The drone's plastic top cover has an opening over the satellite antenna, 104 x 220 mm with 20 mm corners. Please design the piece that closes it for good.

Take the cover's crown, at the middle of the opening, as datum. The cover falls away from there in a smooth bell: 11 mm at 73 mm to the side, 5.5 mm at 130 mm fore or aft, and 17 mm where those two meet. The cover is 2.5 mm thick. The antenna is 44 mm across, and its top lies 8 mm below the crown.

The piece must let satellite signals through, keep rain out and stand rotor wash and sunlight. Nothing else loads it. It is the highest thing on the aircraft, so keep it within 10 mm above the crown. We need 100 a year.

Signals rule out metal, and sunlight favours ASA. A double-curved skin at 100 a year suits thermoforming over one raised tool, followed by trimming and drilling.

The skin is 1.3 mm thick and follows the cover's bell with 0.1 mm for sealant. At 146 x 260 mm it laps the opening by 21 mm at the sides and 20 mm at the ends. That leaves room for six 3.1 mm rivet holes along each side, 13 mm outside the opening and 8 mm inside the hatch's own edge. The holes stand square to the curved surface, so the rivet heads sit flat.

Over the antenna a patch of about 48 x 114 mm rises 4 mm above the skin. Its sides lean 5 degrees so that the sheet leaves the tool, and its upper edge is rounded. The top ends 5.3 mm above the cover's crown, inside the 10 mm allowed.

CAD program (build123d, mm):

```python
"""Hatch."""

import math
from build123d import *

HIGH = (Align.CENTER, Align.CENTER, Align.MAX)
SIDES = (-1, 1)


def both(points):
    return [(s * x, y) for s in SIDES for x, y in points]


LUG_H, DOME_H, DOME_REACH = 28, 88, 560  # the cover's bell: its foot above the cover's rim; its crown above the foot; how far fore and aft it dies out
DOME_MID_W, DOME_NOSE_W = 228, 105  # half width of its bell-shaped section
HATCH_W, HATCH_L, HATCH_T, HATCH_SEAL = 146, 260, 1.3, 0.1
PATCH_W, PATCH_L, PATCH_R, PATCH_H, PATCH_EDGE_R = 50, 116, 10, 4, 3
HATCH_RIVETS = both([(65, y) for y in (-120, -72, -24, 24, 72, 120)])
HATCH_HOLE = 3.1


def facing(at, normal):
    return Plane(at, z_dir=normal).location


def holes(places, d, depth):
    """Plain holes that go in along -z of each place."""
    with Locations(*places):
        Cylinder(d / 2, depth, align=HIGH, mode=Mode.SUBTRACT)


def dome_height(x, y):
    """A bell both ways, fuller at the crown than a normal curve."""
    along = y / DOME_REACH
    across = x / (DOME_NOSE_W + (DOME_MID_W - DOME_NOSE_W) * math.exp(-2 * along ** 2))
    return LUG_H + DOME_H * math.exp(-1.1 * along ** 2 - 1.6 * along ** 4 - 3 * along ** 8 - across ** 2 - 3 * across ** 4)


def dome_normal(x, y):
    return Vector(dome_height(x - 0.5, y) - dome_height(x + 0.5, y), dome_height(x, y - 0.5) - dome_height(x, y + 0.5), 1).normalized()


def on_dome(x, y, lift=0):
    return Vector(x, y, dome_height(x, y)) + dome_normal(x, y) * lift


def dome_face(lift, half_w=250, half_l=580):
    return Face.make_surface_from_array_of_points([[on_dome(half_w * i / 12, half_l * j / 20, lift) for i in range(-12, 13)] for j in range(-20, 21)], tol=0.01)


def under(solid, face):
    return min(solid.split(face, keep=Keep.BOTH), key=lambda s: s.center().Z)


HATCH_Z = LUG_H + DOME_H  # the hatch's origin is the dome's crown


def hatch_body(lift, margin):
    """All that lies under the hatch's skin, lift above its underside."""
    with BuildPart() as patch:
        with BuildSketch(Plane.XY.offset(-12)):
            RectangleRounded(PATCH_W + 2 * (lift - HATCH_T), PATCH_L + 2 * (lift - HATCH_T), PATCH_R + lift - HATCH_T)
        extrude(amount=12 + PATCH_H + lift, taper=5)
        fillet(patch.edges().group_by(Axis.Z)[-1], PATCH_EDGE_R + lift - HATCH_T)
    block = Solid.make_box(HATCH_W + 2 * margin, HATCH_L + 2 * margin, 70 + margin, Plane((-HATCH_W / 2 - margin, -HATCH_L / 2 - margin, -60 - margin)))
    return under(block, Pos(0, 0, -HATCH_Z) * dome_face(HATCH_SEAL + lift, 110, 170)).fuse(patch.part.solid())


outside, inside = hatch_body(HATCH_T, 0), hatch_body(0, 5)
with BuildPart() as hatch:
    add(outside)
    add(inside, mode=Mode.SUBTRACT)
    holes([facing(on_dome(x, y, 3) - Vector(0, 0, HATCH_Z), dome_normal(x, y)) for x, y in HATCH_RIVETS], HATCH_HOLE, 5)

result = hatch.part
```
